- One of two posts that carry the blade bed of a strap-thinning machine and the pivot of its sprung handle. 6,000 a year.
- Datum: centre of the foot; x across, y toward the grip, z up.
- Below: a plate with two M4 screws at y ±8, reaching 7 mm in.
- Above: the bed at z 47, with one M4 screw at y 0 reaching 6.5 mm in. The pair must match in height within 0.05 mm.
- Pivot: an M5 screw along x at y −7.5, z 32. It clamps a bush to the outer face, x +3.
- A 14 mm roller moves behind the post, as near as y 14.7. The post must stop its end with the axis at y 24, z 34, against 105 N.
- Loads: 75 N toward −y at z 51; 900 N down on the pivot.
- The strap passes inward of x −9.
- Damp, tannin-rich leather.

Two jobs meet here: a stiff column, and a stop for the roller. One laser-cut profile in 6 mm 304 plate does both, and 304 does not react with tannin.

The column is 28 mm deep, which leaves 0.7 mm to the passing roller and lets the two foot screws resist tipping. It is cut long, then both ends are milled square, because a laser edge would not hold the 0.05 mm match.

The stop is a ledge 12 mm long with its top at z 27, one roller radius below the stopped axis. It tapers from 8.3 mm deep at the root to 3 mm at the tip. The roller lands 10 mm out, so the root sees 105 × 10 / 70 = 15 MPa.

The M4 threads are blind, 10.5 mm deep in 13 mm holes, so the tap has room to run out. They leave 1 mm of wall on each side in the 6 mm plate. The pivot hole is tapped M5 in a jig.

The model, in CadQuery:

```python
"""Upright."""

from math import cos, radians, sin, tan
import cadquery as cq

M4 = 4
M5 = 5
M4_CORE = 3.3
BASE_T = 3
UPRIGHT_W, UPRIGHT_H, UPRIGHT_T = 28, 47, 6
UPRIGHT_Y = -25
FOOT_PITCH = 16  # two screws from below into each upright
TAP_DEPTH, CORE_DEPTH = 10.5, 13  # blind threads in the uprights
LEDGE_L, LEDGE_TIP = 12, 3  # opening stop: the roller's ends, outside the strap's path, come down on these ledges
PIVOT_Y, PIVOT_Z, ARM_ANGLE = -32.5, 35, 24
ROLLER_AT, ROLLER_DROP = 31.5, 1.3
SWING = 18  # down to the ledges, where the gap is 10 and the springs stay well clear of the blade
ROLLER_D = 14
SIDES = (1, -1)
OPEN_ANGLE = radians(ARM_ANGLE - SWING)
LEDGE_Z = PIVOT_Z + ROLLER_AT * sin(OPEN_ANGLE) - ROLLER_DROP * cos(OPEN_ANGLE) - ROLLER_D / 2 - BASE_T


def make_ledge():
    return (
        cq.Workplane("YZ", origin=(0, UPRIGHT_W / 2, LEDGE_Z))
        .polyline([(0, 0), (0, -LEDGE_TIP - LEDGE_L * tan(radians(ARM_ANGLE))), (LEDGE_L, -LEDGE_TIP), (LEDGE_L, 0)])
        .close()
        .extrude(UPRIGHT_T / 2, both=True)
        .edges("|X and >Y")
        .fillet(LEDGE_TIP / 3)
    )


upright = (
    cq.Workplane("XY")
    .box(UPRIGHT_T, UPRIGHT_W, UPRIGHT_H, centered=(True, True, False))
    .union(make_ledge())
    .faces(">X")
    .workplane(origin=(0, PIVOT_Y - UPRIGHT_Y, PIVOT_Z - BASE_T))
    .hole(M5)
)
for diameter, depth in ((M4_CORE, CORE_DEPTH), (M4, TAP_DEPTH)):
    upright = (
        upright.faces(">Z")
        .workplane(origin=(0, 0, UPRIGHT_H))
        .hole(diameter, depth)
        .faces("<Z")
        .workplane(origin=(0, 0, 0))
        .pushPoints([(0, s * FOOT_PITCH / 2) for s in SIDES])
        .hole(diameter, depth)
    )

result = upright
```
